- Lower rim of a round robot's shell; hides the wheels and keeps fingers away from them.
- Datum: robot axis, floor z 0, front −y, angles from the front.
- Upper shell: 140 mm in radius, its lower edge at z 66.4. At the front that edge climbs to a screw at z 80, with a 15 mm ring round it. Inside the edge is a recess of radius 138.6, up to z 69.8.
- Steel plate above: underside z 63, radius 135, M3 nuts at radius 127, at 60°, 180° and 300°. At the front a tab of it, 24 mm wide, stands up to z 87 behind the skirt, with its outer face at y −135.6.
- Wheels reach 122 mm from the axis.
- Stay at least 15 mm off the floor.
- Carries only its own weight and light kicks. It must come off from below.
- Yearly need: 200. A mould without slides is wanted.

Since it must come off downward, three M3 screws from below hang it under the plate. Each boss is 10 mm across at the top and hollow, so the screw's head sits deep inside on a 2.5 mm floor. A short screw then does, and nothing shows from the side. A 1.8 mm rib ties each boss to the wall.

It is moulded in ABS with a wall of about 3.2 mm. The outside widens from radius 138.5 at the bottom to 140 at the joint, and the inside widens upward too, so both mould halves pull straight. The lower edge is at z 28, rounded 6 mm outside. The mouth's radius of 131.8 leaves the wheels about 10 mm.

As drawn, it doesn't keep fingers from the wheels: the gap of 28 mm under its edge lets a finger through, and the wheels are only 10 mm further in. Lowering the edge to 15 mm off the floor, the least allowed, isn't enough, since a test finger is 12 mm thick. A rubber apron below that would break the 15 mm too; if it gives way at a sill it also gives way to a finger, and it can bend into the wheels. So no rim round these wheels meets both needs, and before it is made the lead engineer must choose with the buyer: an edge 4 mm off the floor, which shuts fingers out but suits flat floors only, or 15 mm kept free and the robot run only where nobody can reach under it. A lowered edge must then be tried with a test finger.

A 3 mm lap rises inside the upper shell with 0.8 mm of play. The joint is drawn as a groove 0.8 mm wide, which hides small mismatches.

CAD program (build123d, mm):

```python
"""Skirt."""

from math import cos, radians, sin, tan
from build123d import *

CLEAR = {2.5: 2.7, 3: 3.4, 4: 4.5}  # clearance holes
BODY_R = 140
SKIRT_Z = 28
WALL, CORE_DRAFT, DRAFT = 3, 0.6, 1
CORE_R = 136.7  # the upper shell's smallest inner radius; the skirt's inside at the joint is set from it
SKIRT_R, SKIRT_ROUND, MOUTH_R = 138.5, 6, 131.8
SKIRT_BOSS_AZ, SKIRT_BOSS_R, SKIRT_BOSS_D, SKIRT_BOSS_BORE, SKIRT_BOSS_FLOOR, RIB_T = (60, 180, 300), 127, 10, 6.5, 2.5, 1.8
LAP_R = 137.8
LAP_H = 3
LINE_Z, LINE_W, LINE_DEPTH, LINE_PEAK_X, LINE_RING_D = 66, 0.8, 0.6, 16, 15
PORT_Z = 80
MID_Z = 63


def polar(azimuth, r):
    return r * sin(radians(azimuth)), -r * cos(radians(azimuth))


def radial(azimuth, r, z):
    """The upright plane that faces outward at that azimuth, with its y up."""
    return Plane((*polar(azimuth, r), z), x_dir=(*polar(azimuth + 90, 1), 0), z_dir=(*polar(azimuth, 1), 0))


def turned(*outline):
    """A round body about z from its half outline (radius, height)."""
    with BuildPart() as body:
        with BuildSketch(Plane.XZ):
            Polygon(*outline, align=None)
        revolve(axis=Axis.Z)
    return body.part


def tube(outside, inside, z0, z1):
    return turned((inside, z0), (outside, z0), (outside, z1), (inside, z1))


def under_line(rise):
    """All that lies under the styling line, moved up by rise. At the front the line climbs to the screw and dips under its ring."""
    mitre, far = rise * tan(radians(22.5)), BODY_R + 5
    path = [(far, LINE_Z + rise), (LINE_PEAK_X + PORT_Z - LINE_Z + mitre, LINE_Z + rise), (LINE_PEAK_X + mitre, PORT_Z + rise)]
    with BuildPart() as under:
        with BuildSketch(Plane.XZ):
            Polygon((far, 0), *path, *[(-x, z) for x, z in reversed(path)], (-far, 0), align=None)
            with Locations((0, PORT_Z)):
                Circle(LINE_RING_D / 2 - rise, mode=Mode.SUBTRACT)
        extrude(amount=far)
        Box(2 * far, far, LINE_Z + rise, align=(Align.CENTER, Align.MIN, Align.MIN))
    return under.part


SKIRT_BOSSES = [polar(a, SKIRT_BOSS_R) for a in SKIRT_BOSS_AZ]
SKIRT_EDGE_Z = LINE_Z - LINE_W / 2


def skirt_room():
    top = PORT_Z + LINE_W
    return turned((0, SKIRT_Z), (MOUTH_R, SKIRT_Z), (MOUTH_R + 0.1, SKIRT_Z + WALL - 0.5), (SKIRT_R - WALL, SKIRT_Z + 2 * WALL), (CORE_R + 0.1, LINE_Z), (CORE_R + 0.3, top), (0, top))


def skirt_bore():
    """The well in a boss through which its screw goes up."""
    r, floor = SKIRT_BOSS_BORE / 2, MID_Z - SKIRT_BOSS_FLOOR
    return turned((0, SKIRT_Z), (r + (floor - SKIRT_Z) * tan(radians(DRAFT)), SKIRT_Z), (r, floor), (CLEAR[3] / 2, floor), (CLEAR[3] / 2, MID_Z), (0, MID_Z))


top, lean = PORT_Z + LINE_W, (MID_Z - SKIRT_Z) * tan(radians(DRAFT))
with BuildPart() as skirt:
    with BuildSketch(Plane.XZ) as section:
        Polygon((0, SKIRT_Z), (SKIRT_R, SKIRT_Z), (BODY_R, SKIRT_EDGE_Z), (BODY_R - 0.2, top), (0, top), align=None)
        fillet(section.vertices().sort_by_distance((SKIRT_R, SKIRT_Z, 0))[0], SKIRT_ROUND)
    revolve(axis=Axis.Z)
    add(under_line(-LINE_W / 2), mode=Mode.INTERSECT)
    with BuildPart():  # the groove's floor; the body hangs half a groove above it
        add(tube(BODY_R - LINE_DEPTH, 0, MID_Z, top))
        add(under_line(0), mode=Mode.INTERSECT)
    add(turned((0, LINE_Z), (LAP_R, LINE_Z), (LAP_R - 0.05, LINE_Z + LAP_H - 0.8), (LAP_R - 0.3, LINE_Z + LAP_H), (0, LINE_Z + LAP_H)))
    add(skirt_room(), mode=Mode.SUBTRACT)
    # Bosses that hang it under the middle plate, each tied to the wall by a rib
    with Locations(*SKIRT_BOSSES):
        add(turned((0, SKIRT_Z), (SKIRT_BOSS_D / 2 + lean, SKIRT_Z), (SKIRT_BOSS_D / 2, MID_Z), (0, MID_Z)))
    for a in SKIRT_BOSS_AZ:
        with BuildSketch(radial(a, SKIRT_BOSS_R, SKIRT_Z + WALL)):
            Trapezoid(RIB_T, MID_Z - SKIRT_Z - 2 * WALL, 90 - CORE_DRAFT, align=(Align.CENTER, Align.MIN))
        extrude(amount=CORE_R + 0.5 - SKIRT_BOSS_R)
    with Locations(*SKIRT_BOSSES):
        add(skirt_bore(), mode=Mode.SUBTRACT)

result = skirt.part
```
